The gripping head of a glass lifter has two opposite bars reaching out from a central hub, and this is one of them. The hub is a steel cylinder 56 mm in diameter and 58 mm long; its axis is the datum and stands square to the bar. The bar's rear face lies 2 mm inside the hub's rear end. A cross arm with two suction cups slides along the bar and locks at seven places, from 210.5 to 510.5 mm out in steps of 50 mm. The lock is a screw from behind with a 7 mm dog point. A loosened arm must not slide off the end. With a 380 kg pane lying flat, each bar carries 1.86 kN square to its length, up to 547 mm from the axis. Used indoors, and handled daily. Make 300 a year.

A sliding arm that mustn't turn asks for a square bar, and handling asks for low weight. A 50 × 50 × 3 mm S355 tube gives both.

The worst bending is at the hub's surface, 28 mm from the axis: 1.86 kN × 519 mm = 965 N m. The section modulus is 7.8 cm³, so the stress is 124 MPa against a yield of 355.

The tube is sawn to length and reaches 610 mm from the axis. Its inner end is milled to the hub's 56 mm curve from both sides, so it seats closely for welding; its side walls stop 16 mm from the axis. The 50 mm width lies within the hub's 58 mm length, which leaves a ledge for the weld, 6 mm wide in front but only 2 mm behind.

A plain fillet on the rear ledge would be too weak. The rear wall brings it 124 MPa × 3 mm = 372 N per mm, and a 2 mm fillet has a throat of 1.4 mm, so it would bear 266 MPa where about 260 is allowed on S355. The curved edge of the rear wall therefore has a 45° bevel through the full 3 mm, for a full-penetration weld as strong as the tube.

Seven 7.5 mm holes in the rear wall take the dog point, so the arm is located positively and doesn't rely on friction. A 9 mm hole at 585 mm takes a rivet nut for a stop screw. The bar is zinc-plated after welding.

The model, in build123d:

```python
"""Yoke bar."""

from math import radians, sin, tan
from build123d import *

CUT = Mode.SUBTRACT
X = Vector(1, 0, 0)
Z = Vector(0, 0, 1)
RIVET_NUT = {6: (9, 14)}  # hole and length of a rivet nut, for walls thinner than their screws
YOKE_HUB_D = 56
BAR = 50
BAR_HALF = 610
BAR_STOP = 25
ARM = 40
YOKE_WALL = 3
SLEEVE_WALL = 4
CUP_Z = 347
STEM_D = 25
DOG_HOLE = 7.5
ARM_Z = CUP_Z - STEM_D / 2 - SLEEVE_WALL - ARM / 2
BAR_HOLES = [ARM_Z + 50 * k for k in range(-2, 5)]


def aim(at, z_dir, x_dir=None):
    return Plane(at, x_dir=x_dir, z_dir=z_dir).location


def cornered(corners):
    """A face through corners (x, y) or (x, y, radius)."""
    points, runs = [Vector(c[0], c[1]) for c in corners], []
    for k, (corner, p) in enumerate(zip(corners, points)):
        a, b = (points[k - 1] - p).normalized(), (points[(k + 1) % len(points)] - p).normalized()
        r, half = corner[2] if len(corner) > 2 else 0, radians(a.get_angle(b)) / 2
        runs.append((p + a * (r / tan(half)), p + (a + b).normalized() * (r / sin(half) - r), p + b * (r / tan(half))) if r else (p,))
    return joined(runs)


def joined(runs):
    """A face from points and three-point arcs, with straight lines between them."""
    runs, edges = [[Vector(*p) for p in run] for run in runs], []
    for run, after in zip(runs, runs[1:] + runs[:1]):
        if len(run) == 3:
            edges.append(Edge.make_three_point_arc(*run))
        if (run[-1] - after[0]).length > 1e-5:
            edges.append(Edge.make_line(run[-1], after[0]))
    face = Face(Wire(edges))
    return face if face.normal_at().Z > 0 else -face


def drill(d, depth, *places):
    """Holes into the faces at places, whose z points out of the work."""
    with Locations(*places):
        Cylinder(d / 2, depth, align=(Align.CENTER, Align.CENTER, Align.MAX), mode=CUT)


def block(x, y, z, r=0, mode=Mode.ADD):
    """A box between limits, its upright edges rounded."""
    face = cornered([(x[0], y[0], r), (x[1], y[0], r), (x[1], y[1], r), (x[0], y[1], r)])
    extrude(Pos(0, 0, z[0]) * face, z[1] - z[0], dir=Z, mode=mode)


def hollow_section(w, h, wall):
    """EN 10219 cold-formed hollow section: outside corners of twice the wall."""
    ring = lambda a, b, r: cornered([(-a / 2, -b / 2, r), (a / 2, -b / 2, r), (a / 2, b / 2, r), (-a / 2, b / 2, r)]).outer_wire()
    return Face(ring(w, h, 2 * wall), [ring(w - 2 * wall, h - 2 * wall, wall)])


with BuildPart() as bar:
    extrude(hollow_section(BAR, BAR, YOKE_WALL), -BAR_HALF)
    block((-BAR, BAR), (-BAR, BAR), (-16, 0), mode=CUT)
    drill(YOKE_HUB_D, BAR, aim((BAR / 2, 0, 0), X))
    with Locations(aim((-BAR / 2, 0, 0), X)):  # bevels the rear wall's curved edge, for a full-penetration weld
        Cone(YOKE_HUB_D / 2 + YOKE_WALL, YOKE_HUB_D / 2, YOKE_WALL, align=(Align.CENTER, Align.CENTER, Align.MIN), mode=CUT)
    drill(RIVET_NUT[6][0], YOKE_WALL, aim((-BAR / 2, 0, BAR_STOP - BAR_HALF), -X))
    drill(DOG_HOLE, YOKE_WALL, *(aim((-BAR / 2, 0, -s), -X) for s in BAR_HOLES))

result = bar.part
```
